- Holds the air in one braided muscle of a soft robot arm; two a year.
- Works at up to 275 kPa, in dry indoor air.
- Both ends push over metal barbs 9 mm long: 8.2 mm shank, 8.6 mm ridge, 7.4 mm tip.
- The shoulders behind the barbs are 157 mm apart as the arm stands, bent 4° towards this muscle.
- A clamp 5 mm wide closes round each end.
- The braid round it is 14.5 mm inside when the arm is straight, and opens to about 18 mm at full bend.
- It must fill the braid at every bend, and waste little pressure on its own stretching.

It has to grow to about twice its width each time the arm bends, which calls for latex. A length of 9 × 8 mm tube, cut square at 157 mm, reaches both shoulders and needs no mould.

The 8 mm bore stretches over the 8.2 mm shank and 8.6 mm ridge, so it grips before the clamps are closed.

The wall is 0.5 mm because stretching it costs pressure. With a shear modulus of 0.4 MPa, the loss approaches 2 × 0.4 × 0.5 / 8.5 = 0.047 MPa, about a sixth of the supply. A 1 mm wall would lose about a third.

The tube starts well inside the braid, so it slides in easily at assembly. The braid takes the pull, and the latex only seals.

The part in OpenSCAD (millimetres):

```openscad
// Upper inner bladder.

$fn = 96;

LENGTH = 195;  // from hub to hub
BEND = 4;  // as it stands; plus swings the tip to the right
STIFF = 28;  // straight at each end, over the hub and the muscle fittings
BOSS_Z = 12;
MUSCLE_R = 16;
BLADDER_D = 9;
BLADDER_BORE = 8;
COLLAR_H = 3;
ANCHOR_W = 2.5;
SHOULDER_H = 1;
BARB_START = COLLAR_H + ANCHOR_W + SHOULDER_H;
MUSCLE_S = BOSS_Z + BARB_START;
ARC_STEPS = 32;

function polar(r, azimuth) = [r * cos(azimuth), r * sin(azimuth)];

// A point p of the cross-section at s, in the frame of the hub above:
// the spine runs straight, in one arc, then straight.
function point(s, p) =
    let (
        arc = LENGTH - 2 * STIFF,
        radius = arc / (BEND * PI / 180),
        bent = min(max(s - STIFF, 0), arc),
        turn = BEND * bent / arc,
        straight = s - STIFF - bent
    )
    [
        radius * (1 - cos(turn)) + straight * sin(turn) + p[0] * cos(turn),
        p[1],
        -STIFF - radius * sin(turn) - straight * cos(turn) + p[0] * sin(turn)
    ];

function ring(s, d, offset) =
    [for (j = [0 : $fn - 1])
        point(s, [offset, 0] + polar(d / 2, 360 * j / $fn))];

module tube(d, bore, start, end, offset) {
    arc_end = LENGTH - STIFF;
    stations = [
        start,
        for (i = [0 : ARC_STEPS]) STIFF + (arc_end - STIFF) * i / ARC_STEPS,
        end
    ];
    last = len(stations) - 1;

    // down the outside, then back up the bore
    rings = [
        for (i = [0 : last]) ring(stations[i], d, offset),
        for (i = [0 : last]) ring(stations[last - i], bore, offset)
    ];
    n = len(rings);

    polyhedron(
        points = [for (r = rings) for (p = r) p],
        faces = [
            for (i = [0 : n - 1]) for (j = [0 : $fn - 1])
                let (below = (i + 1) % n, next = (j + 1) % $fn)
                [i * $fn + j, i * $fn + next, below * $fn + next, below * $fn + j]
        ],
        convexity = 4
    );
}

tube(BLADDER_D, BLADDER_BORE, MUSCLE_S, LENGTH - MUSCLE_S, MUSCLE_R);
```
